- Carries a motor's rear bearing and its encoder, and closes the opening through which the rotor went in. Lengths run rearward from the motor's rear face.
- Motor: 78 mm bore, 5 mm deep; four M4 threads on a 90 mm circle at 45°.
- Bearing: 47 x 14, from -23 to -9, free to slide. Behind it a wave washer (2.2 high at work) and a 0.5 shim push it forward with 90 N. Radial load 200 N.
- Encoder: seat at 5, pilot 26 mm by 4 long, four M4x12 through 4 mm lugs on a 68 mm circle at 45°.
- A 24.5 mm coupling disc turns between the two.
- Windings start at radius 41.
- 20,000 a year.

Bearing and encoder have to share the motor's axis, so everything that sets it is turned in one chucking: the 77.97 mm pilot, the face that meets the motor, the bearing bore and the encoder's bore. The rear is then faced and tapped, and the rest stays as die-cast A380.

The bearing bore is 47.02 mm, which lets the ring slide under the 90 N. It ends at -6.3, exactly the bearing, washer and shim from -23. The hub round it has a radius of about 28.5 mm, well inside the windings.

The 26 mm encoder bore also leaves the coupling disc 0.75 mm all round.

The plate is 5 mm thick, too little for the encoder's screws, which reach 8 mm in. So four ribs between hub and pilot thicken it to 10.5 mm where they go. Four lugs outside the pilot take the holder's own screws. A ring-shaped recess in the rear keeps the casting from growing thick round the hub.

CAD program (build123d, mm):

```python
"""Bearing holder. Piloted and screwed to the rear bracket: it closes the rotor's way in, and carries the rear bearing and the encoder."""

import math
from build123d import *

STOCK = 0.8  # on faces that are machined
CORE_DRAFT = 2
WALL = 4.5
LEAD_IN = 0.5
FRAME = 130
FRONT_L = 33.5
STACK_L = 116
REAR_L = 50.5
REAR_Z = FRONT_L + STACK_L
CAP_Z = REAR_Z + REAR_L
REAR_BEARING, REAR_BEARING_Z = (20, 47, 14, 28.6), 177  # 6204-2RS C3
WAVE_HIGH = 2.2
SHIM_T = 0.5
OPENING_D = 78
HOLDER_T, HOLDER_R, HOLDER_EAR_AT, HOLDER_HUB_R, HOLDER_RECESS = 5, 40.3, 45, 28.5, (16.5, 26)
HOLDER_PILOT_D, HOLDER_PILOT_H = OPENING_D - 0.03, 5.5
REAR_SEAT_D, SPIGOT_D = REAR_BEARING[1] + 0.02, 26
HOLDER_HUB = REAR_BEARING_Z - CAP_Z - 1
REAR_SEAT_END = REAR_BEARING_Z - CAP_Z + REAR_BEARING[2] + WAVE_HIGH + SHIM_T
CAP_HOLE = 4.5
EAR_R = 5
EAR_AT = 34


def polar(r, degrees):
    return r * math.cos(math.radians(degrees)), r * math.sin(math.radians(degrees))


def circle_of(r, count, start=0):
    return [polar(r, start + 360 * k / count) for k in range(count)]


EARS = circle_of(EAR_AT, 4, 45)
HOLDER_EARS = circle_of(HOLDER_EAR_AT, 4, 45)


def rearward(z):
    return Plane.XY.offset(z)


def forward(z):
    """A plane across the axis that looks to the front; its y points down."""
    return Plane((0, 0, z), x_dir=(1, 0, 0), z_dir=(0, 0, -1))


def rounded_outline(points, plane=Plane.XY):
    """A polygon; a third number is the radius of that corner."""
    with BuildSketch(plane) as outline:
        with BuildLine():
            Polyline(*[p[:2] for p in points], close=True)
        make_face()
        for x, y, radius in (p for p in points if len(p) == 3):
            fillet(outline.vertices().sort_by_distance((x, y, 0))[0], radius)
    return outline.sketch


def half_section(points):
    """The outline, in radius and z, of a round feature."""
    return rounded_outline(points, Plane.XZ)


def rounds(plane, centres, radius):
    with BuildSketch(plane) as circles:
        with Locations(*centres):
            Circle(radius)
    return circles.sketch


def spokes(plane, inner, outer, width, count, start):
    with BuildSketch(plane) as bars:
        with PolarLocations((inner + outer) / 2, count, start):
            Rectangle(outer - inner, width)
    return bars.sketch


def ears(reach, root):
    """Four lugs on a casting's parting line, with their round ends at reach."""
    with BuildSketch(rearward(-STOCK)) as lugs:
        with PolarLocations(reach, 4, 45):
            Circle(EAR_R)
            Rectangle(reach - root, 2 * EAR_R, align=(Align.MAX, Align.CENTER))
    return lugs.sketch


def holder_casting():
    top, (near, far) = HOLDER_T + STOCK, HOLDER_RECESS
    seat, spigot, pilot = REAR_SEAT_D / 2 - 0.3, SPIGOT_D / 2 - 0.3, HOLDER_PILOT_D / 2 + 0.3
    section = [(seat, HOLDER_HUB), (HOLDER_HUB_R, HOLDER_HUB, 1), (HOLDER_HUB_R + 0.8, 0, 1), (pilot - WALL, 0, 1), (pilot - WALL + 0.4, -HOLDER_PILOT_H), (pilot, -HOLDER_PILOT_H), (pilot + 0.2, -STOCK),
               (HOLDER_R, -STOCK), (HOLDER_R - 0.25, top), (far, top), (far - 0.5, REAR_SEAT_END + WALL, 1), (near + 0.5, REAR_SEAT_END + WALL, 1), (near, top),
               (spigot - 0.5, top), (spigot, REAR_SEAT_END - 0.5), (seat - 0.5, REAR_SEAT_END - 0.5, 0.6)]
    with BuildPart() as casting:
        revolve(half_section(section), Axis.Z)
        extrude(ears(HOLDER_EAR_AT, HOLDER_R - 2), amount=top + STOCK, taper=CORE_DRAFT)
        extrude(spokes(forward(1), HOLDER_HUB_R - 1, pilot - 1.5, 8.5, 4, 45), amount=HOLDER_PILOT_H + 1, taper=3)
        extrude(rounds(rearward(-STOCK), HOLDER_EARS, CAP_HOLE / 2 + 0.25), amount=top + STOCK, taper=2.5, mode=Mode.SUBTRACT)
        extrude(rounds(forward(top), EARS, 1.6), amount=top + HOLDER_PILOT_H, taper=1.5, mode=Mode.SUBTRACT)
    return casting.part


def holder_bore():
    """Radius and z of the rear bearing's seat and of the encoder's pilot bore."""
    seat, spigot = REAR_SEAT_D / 2, SPIGOT_D / 2
    return [(seat + LEAD_IN, HOLDER_HUB), (seat, HOLDER_HUB + LEAD_IN), (seat, REAR_SEAT_END), (spigot, REAR_SEAT_END), (spigot, HOLDER_T - LEAD_IN), (spigot + LEAD_IN, HOLDER_T)]


pilot = HOLDER_PILOT_D / 2
turned = [(pilot - LEAD_IN, -HOLDER_PILOT_H), (FRAME / 2, -HOLDER_PILOT_H), (FRAME / 2, 0), (pilot, 0), (pilot, LEAD_IN - HOLDER_PILOT_H)]
with BuildPart() as holder:
    add(holder_casting())
    split(bisect_by=rearward(HOLDER_T), keep=Keep.BOTTOM)
    revolve(half_section(turned), Axis.Z, mode=Mode.SUBTRACT)
    revolve(half_section([(0, HOLDER_HUB), *holder_bore(), (0, HOLDER_T)]), Axis.Z, mode=Mode.SUBTRACT)
    extrude(rounds(forward(HOLDER_T), EARS, 2), amount=HOLDER_T + HOLDER_PILOT_H, mode=Mode.SUBTRACT)  # M4

result = holder.part
```
